- Carries one coil of a linear motor, wound off the core and then pushed onto its tooth from the tip.
- Datum: the tooth's axis at its tip; x along the tooth's 50 mm length, y across, z toward the yoke.
- Tooth: 7.2 mm wide, 49.7 to 50.3 mm long; yoke at z = 20.5, with 0.3 mm root radii.
- Neighbouring teeth are 16 mm away, with 0.25 mm film between coils.
- Winding: 231 turns of wire 0.488 mm over its enamel, in seven layers of 33, which take 16.35 × 3.02 mm. The first turn's lead must get out without crossing the layers.
- Two solder pins, 1 mm thick and 7 long, at y ±4, z = 21.55, pass through a circuit board that starts at x = 32.
- Beyond the yoke's ends there is room up to z = 22.7.
- 560 V; winding up to about 140 °C; cast in resin.
- 9,000 a year.

The wall between tooth and copper has to insulate and yet be thin. I mould it in flame-retardant PBT with 30% glass, with walls down to 0.8 mm beside the tooth.

The bore is 50.8 × 7.4 mm at its waist, which passes the thickest stack with 0.5 mm to spare. Two slides core it from both ends, so it widens by 0.55° each way. A 0.3 mm chamfer at the yoke's end leads it onto the tooth and clears the root radii.

The cheeks measure 59.3 × 15.6 mm, inside the 15.75 mm that the film leaves. They give the winding 3.2 mm of depth and at least 16.5 mm between them. The cheek at the tip is 0.9 mm thick. The one at the yoke is 1.6 mm, with a 1 mm slot for the first lead.

Two posts on that cheek hold the pins, moulded in 2.6 mm deep. They start 0.8 mm beyond the longest stack and end 0.1 mm under the room's limit.

The part in CadQuery (millimetres):

```python
"""Bobbin. Its z = 0 is the outer face of the cheek at the tip, which sits 1.3 mm from the tooth's tip toward the yoke."""

from math import radians, tan
import cadquery as cq

LEAD_IN = 0.3  # chamfer at the mouth of a seat
STACK_W, STACK_TOLERANCE = 50, 0.3  # stacked to this height under load, with as many sheets as strip and varnish allow, and baked
TOOTH_W = 7.2
SLOT_H = 20.5
BOBBIN_Z, BOBBIN_WALL, BOBBIN_DRAFT = 1.3, 0.8, 0.55
CHEEK_T, YOKE_CHEEK_T, START_SLOT = 0.9, 1.6, 1  # the start lead leaves by a slot in the yoke's cheek, clear of the layers
BOBBIN_H = SLOT_H - BOBBIN_Z
BOBBIN_PLAY = 0.2
BOBBIN_BORE = (STACK_W + 2 * STACK_TOLERANCE + BOBBIN_PLAY, TOOTH_W + BOBBIN_PLAY)
TUBE_L, TUBE_W, TUBE_CROWN = 52.9, 9.2, 0.1
WINDING_T = 3.2
WINDING_L, WINDING_W = TUBE_L + 2 * WINDING_T, TUBE_W + 2 * WINDING_T
COIL_ROOM = 0.1  # play beside the cheeks
POST_END, POST_L, POST_W, POST_H = WINDING_L / 2 + 1.5, 5.2, 2.8, 2.1
PIN_D = 1
PIN_DEPTH = 2.6
PIN_SPAN = 8
PIN_Z = BOBBIN_H + POST_H / 2


def bobbin_blank():
    """Tube and flanges, which part at y = 0, with two posts for the pins."""
    lean = WINDING_W / 2 * tan(radians(BOBBIN_DRAFT))
    y, under = WINDING_W / 2, BOBBIN_H - YOKE_CHEEK_T
    flanges = (
        cq.Workplane("YZ")
        .polyline([(-y, 0), (y, 0), (y, CHEEK_T), (0, CHEEK_T + lean), (-y, CHEEK_T)])
        .close()
        .polyline([(y, BOBBIN_H), (-y, BOBBIN_H), (-y, under), (0, under - lean), (y, under)])
        .close()
        .extrude(WINDING_L / 2, both=True)
    )
    x, y = TUBE_L / 2, TUBE_W / 2
    profile = (
        cq.Sketch()
        .polygon([(x, 0), (x - TUBE_CROWN, y), (TUBE_CROWN - x, y), (-x, 0), (TUBE_CROWN - x, -y), (x - TUBE_CROWN, -y), (x, 0)])
        .vertices(">Y or <Y")
        .fillet(BOBBIN_WALL)
    )
    tube = cq.Workplane("XY").placeSketch(profile).extrude(BOBBIN_H)
    posts = (
        cq.Workplane("XY", origin=(POST_END - POST_L / 2, 0, BOBBIN_H))
        .rarray(1, PIN_SPAN, 1, 2)
        .rect(POST_L, POST_W)
        .extrude(POST_H)
    )
    return flanges.union(tube).union(posts)


def make_bobbin():
    length, width = BOBBIN_BORE
    spread = BOBBIN_H * tan(radians(BOBBIN_DRAFT))
    bore = (
        cq.Workplane("XY")
        .rect(length + spread, width + spread)
        .workplane(offset=BOBBIN_H / 2)
        .rect(length, width)
        .workplane(offset=BOBBIN_H / 2)
        .rect(length + spread, width + spread)
        .loft(ruled=True)
    )
    x, y = POST_END - POST_L - 0.1, TUBE_W / 2
    mouth = cq.selectors.BoxSelector((-x, -y, BOBBIN_H - 0.01), (x, y, BOBBIN_H + 0.01))
    start_slot = cq.Workplane("XY", origin=(TUBE_L / 2, 0, BOBBIN_H)).box(
        WINDING_T, START_SLOT, YOKE_CHEEK_T + COIL_ROOM, centered=(False, True, False)
    ).translate((0, 0, -YOKE_CHEEK_T - COIL_ROOM))
    return (
        bobbin_blank()
        .cut(bore)
        .edges(mouth)
        .chamfer(LEAD_IN)
        .cut(start_slot)
        .copyWorkplane(cq.Workplane("YZ", origin=(POST_END, 0, PIN_Z)))
        .rarray(PIN_SPAN, 1, 2, 1)
        .hole(PIN_D, PIN_DEPTH)
    )


result = make_bobbin()
```
